On a sweeping robot, the roller brush slides off its shaft sideways when it is changed. This small piece keeps it on the rest of the time, and sets the shaft's place against the outer bearing. 200 a year.

Zero is a shoulder on the shaft, where it steps from 25 mm to 19.97 mm. The brush's plastic end lies 0.5 mm behind that shoulder and has a bore of 25.2 mm with a 0.5 mm chamfer. The bearing's inner ring starts at 45.5; its face is 28.6 mm across. In between, the piece turns with the shaft through a slot 32 mm wide in a fixed plate.

A knock can push the brush outward with 160 N. The piece comes off by hand, without tools, in a dirty yard.

The neighbours set the length and leave a narrow choice of diameter. Above 26.2 mm the sleeve overlaps the brush's end, outside the chamfer of its bore; up to 28.6 mm it touches only the bearing's inner ring. I take 28 mm, which also runs with 2 mm to spare on each side of the plate's slot.

Less a 0.3 mm chamfer, the end covers about 50 mm² of the plastic, so 160 N presses on it with 3.2 MPa. A larger chamfer would eat into that narrow ring.

The sleeve is 45.5 mm long, from the shoulder to the bearing. The bore is 20.1 mm, so it slides off by hand even with some dirt on the shaft. It is turned from free-cutting bar, parted off and zinc plated. One operation makes it, with both ends square to the bore.

CAD program (CadQuery, mm):

```python
"""Roller sleeve."""

import cadquery as cq

ROLLER_LENGTH = 600
ROLLER_END_D = 20
ARM_X = 322
ARM_T = 12
ARM_OUT = ARM_X + ARM_T


def make_ring(outside, bore, length, edge=0.5):
    return (
        cq.Workplane("XY")
        .circle(outside / 2)
        .circle(bore / 2)
        .extrude(length)
        .edges("%CIRCLE")
        .chamfer(edge)
    )


IDLER_ARM_OUT = ARM_OUT + ARM_T

result = make_ring(28, ROLLER_END_D + 0.1, IDLER_ARM_OUT - ROLLER_LENGTH / 2 - 0.5, 0.3)
```
